- Holds the lit flag of a delivery robot on its right side and hides the flag's plug.
- Datum: the outer face of the side panel, on the axis of a 33 mm hole.
- Frame: its face lies 29 mm behind the datum, with 4.5 mm holes 10 mm above and below the axis, reached from inside.
- Electrical socket: on the axis at the frame, with an 11.5 mm nut. Its plug reaches 5 mm outside the panel and must pass through this part.
- Flag foot: upright, 17 mm outside the panel. A 12 mm spigot, 16 mm long, hangs below a shoulder 34 mm above the axis, and is glued in.
- Room: up to 60 mm outside the panel, within the wheels' width.
- Load: a 20 m/s gust pushes the flag with 3.3 N, 640 mm above the axis.
- Rain and sun. 250 a year.

The panel is a thin skin, so the load should pass it by. A 32 mm spigot goes through the panel's hole and stands on the frame, where two screws from inside pull it tight. The gust makes only 3.3 × 0.64 = 2.1 N m, so self-tapping screws in plastic hold it; the spigot's floor is 14 mm thick to give them length.

Outside, a round cap 64 mm across and 29 mm high covers the hole. A boss 19 mm in diameter crosses its upper part and takes the flag's foot in a 12.2 mm bore.

The cap and spigot are hollow, with walls of 2 to 3 mm, and a slot of 26 × 12 mm in the floor lets plug and cable through. A hollow that is wider than its opening can't come off a mould core. Printing in PA12 powder avoids the problem, and the part is dyed.

The part in build123d (millimetres):

```python
"""Flag mount. Z outward from the side panel's outer face and Y up; the spigot reaches the frame."""

from build123d import *

SIDES = (-1, 1)  # below, above
TAPPING_PILOT = 3.3
BODY_Y = 262
FLAG_Y = -279
MOUNT_D = 64
MOUNT_H = 29
MOUNT_SPIGOT = 32
MOUNT_SCREW = 10
FRAME_Y = 233


def at_y(y):
    """Sketch in (x, z); the normal is -Y."""
    return Plane.XZ.offset(-y)


def at_z(z):
    return Plane.XY.offset(z)


def outline(corners):
    """A face through corners (x, y), or (x, y, radius) where they are rounded."""
    with BuildSketch() as sketch:
        Polygon(*[c[:2] for c in corners], align=None)
        for x, y, radius in (c for c in corners if len(c) > 2):
            fillet(sketch.vertices().sort_by_distance((x, y, 0))[0], radius)
    return sketch.sketch


def pad(plane, sketch, amount, mode=Mode.ADD, both=False):
    extrude(plane * sketch, amount, dir=plane.z_dir, both=both, mode=mode)


def cut(plane, sketch, amount, both=False):
    pad(plane, sketch, amount, Mode.SUBTRACT, both)


def circles(points, d):
    with BuildSketch() as sketch:
        with Locations(*points):
            Circle(d / 2)
    return sketch.sketch


def oblong(centre, size, radius=0, grow=0):
    """A rectangle with rounded corners, grown on all sides; half its height as the radius makes it a slot."""
    w, h = size[0] + 2 * grow, size[1] + 2 * grow
    with BuildSketch() as sketch:
        with Locations(centre):
            if not radius:
                Rectangle(w, h)
            elif 2 * radius == min(size):
                SlotOverall(max(w, h), min(w, h), rotation=90 * (h > w))
            else:
                RectangleRounded(w, h, radius + grow)
    return sketch.sketch


def holes(plane, points, d, depth):
    cut(plane, circles(points, d), depth)


def spin(profile, mode=Mode.ADD):
    """Revolves (radius, z) about Z."""
    revolve(Plane.XZ * outline(profile), Axis.Z, mode=mode)


stem, reach = -FLAG_Y - BODY_Y, BODY_Y - FRAME_Y
with BuildPart() as part:
    spin([(0, -reach), (MOUNT_SPIGOT / 2 - 1, -reach), (MOUNT_SPIGOT / 2, 1 - reach), (MOUNT_SPIGOT / 2, 0), (MOUNT_D / 2, 0), (MOUNT_D / 2, MOUNT_H, 5), (0, MOUNT_H)])
    spin([(0, 14 - reach), (MOUNT_SPIGOT / 2 - 3, 14 - reach), (MOUNT_SPIGOT / 2 - 3, 2.5), (MOUNT_D / 2 - 2.5, 2.5), (MOUNT_D / 2 - 2.5, MOUNT_H - 2, 3), (0, MOUNT_H - 2)], Mode.SUBTRACT)
    pad(at_y(MOUNT_D / 2 + 2), circles([(0, stem)], 19), 18)
    holes(at_y(MOUNT_D / 2 + 2), [(0, stem)], 12.2, 18)
    cut(at_z(-reach), oblong((0, 0), (26, 12), 6), reach + 4)
    holes(at_z(-reach), [(0, side * MOUNT_SCREW) for side in SIDES], TAPPING_PILOT, reach)

result = part.part
```
